Where two links of a robot arm meet, a ring of radial screws holds one in the other. The screw heads and two open slots beside them need a cover that keeps out spray and can be taken off to reach the screws.

- Seat: a cylinder 101 in diameter. Measure from its open end.
- Sixteen countersinks, 9 across, centred 5.25 from that end; the slots run from the end to 8.5.
- At two opposite places a shoulder rises from the seat. Its 4 mm fillet starts 8.5 from the end.
- The neighbouring body is 104 in diameter; the cover should not stand more than 1 mm above it.
- At three of an arm's five such joints that body turns against the seat, 0.5 clear of the open end. A collar 97.4 in diameter lies in this gap and leaves the outer 1.8 of the slots' ends open; the slots are 5 wide. At the other two joints the body closes on the end.
- It turns with the arm, in water and sunlight, and nothing else holds it.
- Quantity: 200 a year.

With no room for a clamp, the cover has to hold itself, so it is an elastic ring. Silicone stands water and sun and stretches easily over the neighbouring body for service.

Its free bore is 99.6 on a 101 seat. That 1.4% stretch keeps it in place and presses it onto the metal round each countersink. The countersinks end 9.75 from the open end and the slots at 8.5, so a length of 10 covers both from outside. At the two fillets its edge rides up by 0.3 mm, which the soft ring allows. The wall is 2.2, for a free outside diameter of 104. Once stretched, the band stands about 0.7 mm above the neighbouring body. The stretch also shortens it by 0.07 mm. The margin beyond the countersinks is then only 0.18 mm, so the band must sit level with the open end. Rings are cut to length from silicone sleeve, with no mould.

The ring alone does not keep spray out of the slots at the three joints where the neighbouring body turns. There each slot's end is open to the gap, 5 wide and 1.8 high, and a plain ring does not reach it. So once the screws are tight, and before the ring goes on, both slots are filled with neutral-cure silicone sealant, struck flush with the seat and the end, and left to cure. Until then a strip of polyethylene 0.4 thick, slid into the 0.5 gap and held against the end, keeps the sealant off the body that turns. The screws can still be reached with the fillings in place; to part the joint, they are cut out, and made anew afterwards. They are no part of the ring, so the program builds the ring alone.

CAD program (build123d, mm):

```python
"""Large band."""

from types import SimpleNamespace
from build123d import *

LARGE = SimpleNamespace(
    r=52, axis=60, branch=64.5, branch_r=50.5, blend=4, seam=99, slant=15, end=132, cap_round=10, inner_r=48, bore_r=49, mouth_r=47,
    spigot=10.5, socket=10.8, band=10, radial=(16, 4, 9), register=(43.2, 2),
    pocket=(38, -3), output_seal=(90, 98, 4), bearing=(5, 20), bearing_r=(10, 36), module=(45.75, 12, 25), ledge=(27, 36),
    hub=(15, 8, 6, 30), boss=(20, 7), gear=(42, 52), gear_r=42.5, pilot=(33, 2), cup_r=31, gear_bolts=(37.5, 8, 4, 35),
    sleeve_r=41.5, sleeve_end=89, ball=(25, 37, 7), balls_at=(56, 87), stator=(21, 34.5, 66, 85), rotor_r=14, shaft_bore=8.5, tube=(15, 12.7),
    winding=(22, 31.5, 5.5), winding_gap=1.5, walls=(63, 86.5), wave_strip=(3.4, 0.7),
    rotor_seal=(25, 32, 4), tube_seal=(15, 21, 3), tube_ball=(15, 21, 4), lead_way=((30.5, 90), (36.7, 101)), notch=(31.5, 7),
    brake=(95.5, 99, 108), brake_r=30, rings=(109, 111.5, 114), ring_r=16, post_r=38, board_r=44, board_flat=36, board_hole=10,
    board_z=117, cap_post=8, core_d=2.4, lead_r=45.3, plug_rise=3)


def rod(r, z0, z1, at=Location()):
    return at * Solid.make_cylinder(r, z1 - z0, Plane((0, 0, z0)))


def sleeve(r0, r1, z0, z1):
    return rod(r1, z0, z1) - rod(r0, z0, z1)


def cut(*shapes):
    add(list(shapes), mode=Mode.SUBTRACT)


def plain(*shapes, less=()):
    """A piece that is a few plain solids."""
    with BuildPart() as piece:
        add(list(shapes))
        if less:
            cut(*less)
    return piece.part


j = LARGE

# Where the neighbouring body turns, the seat's two slots are filled with sealant before the band goes on
result = plain(sleeve(j.branch_r - 0.7, j.r, -j.band, 0))
```
